Please design the cover for the motor bay of a welding turntable. It keeps spatter and grinding dust out and comes off for service.

Take the centre of the window in the bay's end face as datum, y up. The window is 218 x 308 mm. Around it lies a recess of 264 x 320 mm with 14 mm corners, 1.5 mm deep. The cover must lie flush in it, because hirers push pallets against this end. Four M3 threads, 8 mm deep, sit in the recess floor at (±121, 150) and (±121, -140). They take M3 x 8 button-head screws with 5.7 mm heads.

Fitters lose screws on site, so the cover must come off with all four still in their threads. It carries no load. We need 300 a year.

The recess depth sets the sheet: 1.5 mm DC01 lies flush. The four button heads still stand 1.65 mm proud. Solid metal backs them against a push, but a pallet dragged sideways can catch them. It is laser cut, which needs no die at 300 a year, and powder coated. At 262 x 318 mm with 13 mm corners it leaves 1 mm all round.

Each screw sits at the top of a keyhole: a 3.4 mm slot that runs down 6 mm into an 8 mm hole. The cover hangs on its screws. To remove it, the fitter gives each screw four turns, which at 0.5 mm pitch frees 2 mm. The sheet then clears the recess by 0.5 mm, lifts 6 mm, and the 5.7 mm heads pass the holes. About 4.5 mm of thread stays engaged.

The 8 mm holes remain open when the cover is on. They lie 8 mm outside the window's edge, over solid metal, so no dust gets in through them.

The model, in build123d:

```python
"""End cover."""

from build123d import *

CLEARANCE = {3: 3.4, 5: 5.5, 6: 6.6, 8: 9, 10: 11, 12: 13.5}


def corners(dx, dy, x=0, y=0):
    return [(x + i * dx / 2, y + j * dy / 2) for i, j in ((-1, -1), (1, -1), (1, 1), (-1, 1))]


COVER_T = 1.5
KEYHOLE_D = 8
KEYHOLE_DROP = 6
END_W = 262
END_H = 318
END_CORNER = 13
END_SCREWS = corners(242, 290, y=5)


def shifted(points, dx=0, dy=0):
    return [(x + dx, y + dy) for x, y in points]


width = END_W
height = END_H
corner = END_CORNER
screws = END_SCREWS

with BuildPart() as sheet:
    with BuildSketch():
        RectangleRounded(width, height, corner)
        with Locations(*screws):
            SlotCenterPoint((0, -KEYHOLE_DROP / 2), (0, 0), CLEARANCE[3], mode=Mode.SUBTRACT)
        with Locations(*shifted(screws, dy=-KEYHOLE_DROP)):
            Circle(KEYHOLE_D / 2, mode=Mode.SUBTRACT)
    extrude(amount=COVER_T)

result = sheet.part
```
